What is needed: a seal between the belly of a wall-climbing toy and the wall, so that a fan can hold it there.

- Datum: the flat belly, on the wheels' axle line and the centreline.
- The belly rides 1.5 mm off the wall, about 1 mm under suction, and rocks slightly: before suction builds, it tips until a skid touches, and the seal's other end lifts by up to 0.6 mm.
- Suction of 850 Pa must act on at least 25 cm².
- The fan's 15 mm inlet lies 28 mm behind the datum, inside the seal.
- Wheel slots begin 20.3 mm to each side; skid and screw hole leave 45 mm behind and 46 mm ahead.
- Four pips, 1.8 mm across and 0.5 high, stand at ±10.8 and ±35.2 mm to locate it.
- About 0.2 L/s must still get in, to cool the fan's motor.
- It slides over paint, glass and small ridges with little drag.
- 100,000 a year.

The seal must follow the wall yet hardly press on it, so it is film: PET, 0.05 mm thick, die-cut as one ring and creased. As a cantilever 5 mm long, such film would bend about 1.6 mm under 850 Pa, so the suction itself lays it on the wall.

A land 2.2 mm wide round the window is taped to the belly. The window's R1 corners sit over the pips.

Four flaps slope down at 18° and touch the wall 4.7 mm beyond their creases. They are drawn as they lie on a wall 1.5 mm off; free, they are creased to 24°. So when an end rocks up by 0.6 mm, its lip follows for 4.7 × sin 6° = 0.5 mm, and a suction of less than 100 Pa bends it over the rest. The contact line encloses about 37 × 86 mm, or 32 cm², and leaves some allowance for pressure lost under the lips. Beyond it each edge turns up at R0.8, so that it rides over ridges instead of digging in.

The outer edge ends 19.4 mm from the centreline, clear of the wheel slots. Mitred corners leave a 0.25 mm slit each, which meters the cooling air.

The part in CadQuery (millimetres):

```python
"""Skirt. One ring of film, taped side down on z = 0: a land round its window, and four mitred flaps that slope to the wall and turn up at their edges."""

import math
import cadquery as cq

BELLY = 1.5
SKIRT_CREASE, SKIRT_TAPE, SKIRT_THICK, SKIRT_R, SKIRT_PIP_R = (14, 38.4), 2.2, 0.05, 0.8, 1  # half sizes; the film is soft enough for the suction to lay it on the wall
SKIRT_ANGLE, SKIRT_TURN, SKIRT_TOE, SKIRT_SLIT = 18, 45, 0.3, 0.25  # a flap's slope as it lies on the wall (creased to 24 when free), its upturned edge, and the slit at each corner that lets in the cooling air
SKIRT_LIP = (BELLY - SKIRT_THICK - (2 * SKIRT_R + SKIRT_THICK) * (1 - math.cos(math.radians(SKIRT_ANGLE)))) / math.sin(math.radians(SKIRT_ANGLE))


def polar(r, degrees):
    return r * math.cos(math.radians(degrees)), r * math.sin(math.radians(degrees))


def skirt_window():
    """Half sizes of the opening in the skirt."""
    return SKIRT_CREASE[0] - SKIRT_TAPE, SKIRT_CREASE[1] - SKIRT_TAPE


def skirt_profile():
    """Along the taped face of a flap, then along its free face, from its crease outward: reach and drop at the start, the middle and the end of the crease, at the end of the slope, at the middle and the end of the upturn, and at the edge."""
    on = lambda centre, r, a: centre + cq.Vector(r * math.sin(math.radians(a)), -r * math.cos(math.radians(a)))
    crease, outer, rising = cq.Vector(0, SKIRT_R + SKIRT_THICK), SKIRT_R + SKIRT_THICK, SKIRT_ANGLE - SKIRT_TURN
    upturn = on(crease, outer + SKIRT_R, SKIRT_ANGLE) + cq.Vector(*polar(SKIRT_LIP, SKIRT_ANGLE))
    faces = []
    for r1, r2 in ((outer, SKIRT_R), (SKIRT_R, outer)):
        points = ([on(crease, r1, a) for a in (0, SKIRT_ANGLE / 2, SKIRT_ANGLE)] + [on(upturn, -r2, a) for a in (SKIRT_ANGLE, SKIRT_ANGLE - SKIRT_TURN / 2, rising)]
                  + [on(upturn, -r2, rising) + cq.Vector(*polar(SKIRT_TOE, rising))])
        faces.append([(p.x, p.y) for p in points])
    return faces


taped, free = skirt_profile()
reach, mitre = free[-1][0], SKIRT_SLIT / math.sqrt(2)

window = cq.Workplane("XY").rect(*(2 * half for half in skirt_window())).extrude(SKIRT_THICK).edges("|Z").fillet(SKIRT_PIP_R)
skirt = cq.Workplane("XY").rect(*(2 * half for half in SKIRT_CREASE)).extrude(SKIRT_THICK).cut(window)

for turn, (out, half) in zip((0, 90, 180, 270), (SKIRT_CREASE, SKIRT_CREASE[::-1]) * 2):
    plan = [(0, half - mitre), (reach, half - mitre + reach), (reach, mitre - half - reach), (0, mitre - half)]
    flap = (
        cq.Workplane("XZ")
        .moveTo(*taped[0])
        .threePointArc(taped[1], taped[2])
        .lineTo(*taped[3])
        .threePointArc(taped[4], taped[5])
        .lineTo(*taped[6])
        .lineTo(*free[6])
        .lineTo(*free[5])
        .threePointArc(free[4], free[3])
        .lineTo(*free[2])
        .threePointArc(free[1], free[0])
        .close()
        .extrude(half + reach, both=True)
        .intersect(cq.Workplane("XY").workplane(offset=-1).polyline(plan).close().extrude(BELLY + 2))
    )
    skirt = skirt.union(flap.translate((out, 0, 0)).rotate((0, 0, 0), (0, 0, 1), turn))

result = skirt
```
